A 4 mm air tube and a 2.2 mm sensor lead have to cross above a moving label web without sagging into it. Design what carries them.

Measure from the rear face of an aluminium plate, forward along the crossing. The plate is 9.53 mm thick and has a plain through bore of 15.9 mm, level, at the height where the lines cross. It's the only support available. The lines come up from below at 266 mm and need a bend radius of 18 mm before they run level. Behind the plate they continue freely.

Operators reach over this spot to thread the web. Expect a hand to lean on the far end with 50 N. It's in plain view and gets wiped down. 12 a year.

One straight tube, held at one end in the plate, carries and hides both lines. The bend starts at 266 − 18 = 248 mm, so the tube stops at 245 mm from the plate's rear face.

I take stainless 304 tube, 15.875 mm outside with a 1.6 mm wall. It slides into the 15.9 mm bore and is fixed with retaining compound, so there's no clamp to catch the web. Stock tube can be 0.13 mm over or under size, so an end that's too thick is polished down over its first 10 mm until it slides in, and the compound is a grade that fills a 0.2 mm gap. The 12.7 mm bore lets both lines be pulled through with their ends loose.

A hand on the end is the governing load: 50 N × 235 mm on a section modulus of 233 mm³ gives 50 MPa, about a quarter of yield, and the end dips 0.6 mm. Stainless needs no coating that wiping would wear. The tube is sawn square and deburred, so that the lines don't chafe at its ends.

The model, in FreeCAD:

```python
"""Lead conduit. It carries the air tube and the sensor lead high above the label web. z runs forward along the crossing, from the plate's rear face."""

import FreeCAD as App
import Part
from FreeCAD import Vector

CONDUIT = (15.875, 1.6)
CONDUIT_L = 245


def disc(d, z0, z1, bore=0):
    base = Vector(0, 0, min(z0, z1))
    height = abs(z1 - z0)
    body = Part.makeCylinder(d / 2, height, base)
    if bore:
        body = body.cut(Part.makeCylinder(bore / 2, height, base))
    return body


result = disc(CONDUIT[0], 0, CONDUIT_L, CONDUIT[0] - 2 * CONDUIT[1])
Part.show(result)
```
